- Earths the top of a network card's steel faceplate to the roof of its bay, in many places across the width.
- The plate's top flange is 0.8 mm thick and about 70 mm wide. Datums are its outer face and its straight back edge, which enters the bay first.
- The roof is 0.7 mm above the outer face. Below the flange there is 0.7 mm of room.
- Seven windows, each 5.1 mm wide and 2.4 mm long, lie in a centred row at 9.6 mm pitch. Their rear edges are 6.6 mm from the back edge.
- It must go on without tools or loose fasteners, survive repeated insertion and not snag.
- Air is at 5 to 55 °C.
- One per card, 20,000 a year.

Thirteen arched fingers at 4.8 mm pitch spread the contact over 62 mm. They are one strip of hard 301 stainless, 0.05 mm thick, stamped and bent in a progressive die.

Each arch stands 1.4 mm above the plate, so the roof presses it down by 0.7 mm. Over the 7.8 mm between fold and hook, bending is about 6 x 190,000 x 0.05 x 0.7/7.8² = 660 MPa. Foil of 0.1 mm would see 1,300 MPa and take a set.

The strip folds loosely round the plate's back edge: the fold is open 1.0 mm, and the flange is 0.8 mm thick. That fold enters the bay first and rises at about 20°, so the roof rides up it and finds no free edge. Slits 0.3 mm wide separate the fingers, and a band toward the front joins them.

Every other finger carries a 4.5 mm hook. The seven hooks drop through the windows and reach 1.2 mm under their rear edges. A reach of 0.4 mm would be too little: the fold stands 0.7 mm behind the plate's edge, so the strip can slide forward nearly 0.6 mm, and the hooks could then lift out. As the card enters the bay, the roof drags the strip forward and also presses the arches down, which lengthens them by about 0.3 mm and moves the hooks as much further. The reach of 1.2 mm leaves 1.2 - 0.6 - 0.3 = 0.3 mm caught. The hooks still go in if the strip is slid forward and its front edge is tilted up by about 35°, so that the hooks' tips enter the windows first.

CAD program (CadQuery, mm):

```python
"""Top spring. The plate's outer face is z = 0 and its back edge is y = -11.6; +y is toward the front."""

import cadquery as cq

FOIL_T, FOIL_R, SLIT = 0.05, 0.4, 0.3  # foil thickness, inside bend radius, slit width
PLATE_T = 0.8
PLATE_BACK = -11.6
EMI_PITCH = 4.8
EMI_RISE = 1.7
EMI_SLIT_L = 5.6
TOP_FINGERS = 13
WINDOW_Y = -5


def bent(points, t, r, width):
    """Sheet whose middle runs through points in YZ, its width centred on x = 0. A point's third number is its own inside radius."""
    here = cq.Vector(*points[0])
    stations = []  # ends of the straights, each with its direction
    for point, after in zip(points[1:], points[2:]):
        corner, radius = cq.Vector(*point[:2]), (*point, r)[2] + t / 2
        way_in = (corner - here).normalized()
        way_out = (cq.Vector(*after[:2]) - corner).normalized()
        setback = radius * (way_out - way_in).Length / (way_out + way_in).Length
        if not stations:
            stations.append((here, way_in))
        stations.append((corner - way_in * setback, way_in))
        here = corner + way_out * setback
        stations.append((here, way_out))
    stations.append((cq.Vector(*points[-1][:2]), way_out))

    left = [(p.x - d.y * t / 2, p.y + d.x * t / 2) for p, d in stations]
    right = [(p.x + d.y * t / 2, p.y - d.x * t / 2) for p, d in reversed(stations)]

    outline = cq.Workplane("YZ", origin=(-width / 2, 0, 0)).moveTo(*left[0])
    for side in (left, right):
        if side is right:
            outline = outline.lineTo(*side[0])
        for straight_end, arc_end in zip(side[1::2], side[2::2]):
            outline = outline.lineTo(*straight_end).tangentArcPoint(arc_end, relative=False)
        outline = outline.lineTo(*side[-1])
    return outline.close().extrude(width)


def row(count, pitch):
    return [(i - (count - 1) / 2) * pitch for i in range(count)]


fingers = TOP_FINGERS

under, back, width = -PLATE_T - FOIL_T / 2, PLATE_BACK - 0.7, fingers * EMI_PITCH - SLIT
crest, knee = cq.Vector((PLATE_BACK + WINDOW_Y) / 2, EMI_RISE), cq.Vector(WINDOW_Y + 0.5, -0.05)
band_end = knee + (crest - knee) * 0.2
arch = [(PLATE_BACK + 1, under + 0.2), (back, under), (back, 0.2), (crest.x, crest.y, 4), (band_end.x, band_end.y)]
hook = bent(
    # its tip stays caught when the strip slides forward and the arches are pressed flatter
    [arch[-1], (knee.x, knee.y), (knee.x, under - FOIL_T, 0.25), (WINDOW_Y - 1.2, under)],
    FOIL_T,
    FOIL_R,
    EMI_PITCH - SLIT,
)

slits = (
    cq.Workplane("XY")
    .pushPoints([(x, back) for x in row(fingers - 1, EMI_PITCH)])
    .box(SLIT, 2 * EMI_SLIT_L, 2 * EMI_RISE)
)
strip = bent(arch, FOIL_T, FOIL_R, width).cut(slits)
for x in row(fingers, EMI_PITCH)[::2]:
    strip = strip.union(hook.translate((x, 0, 0)))

result = strip
```
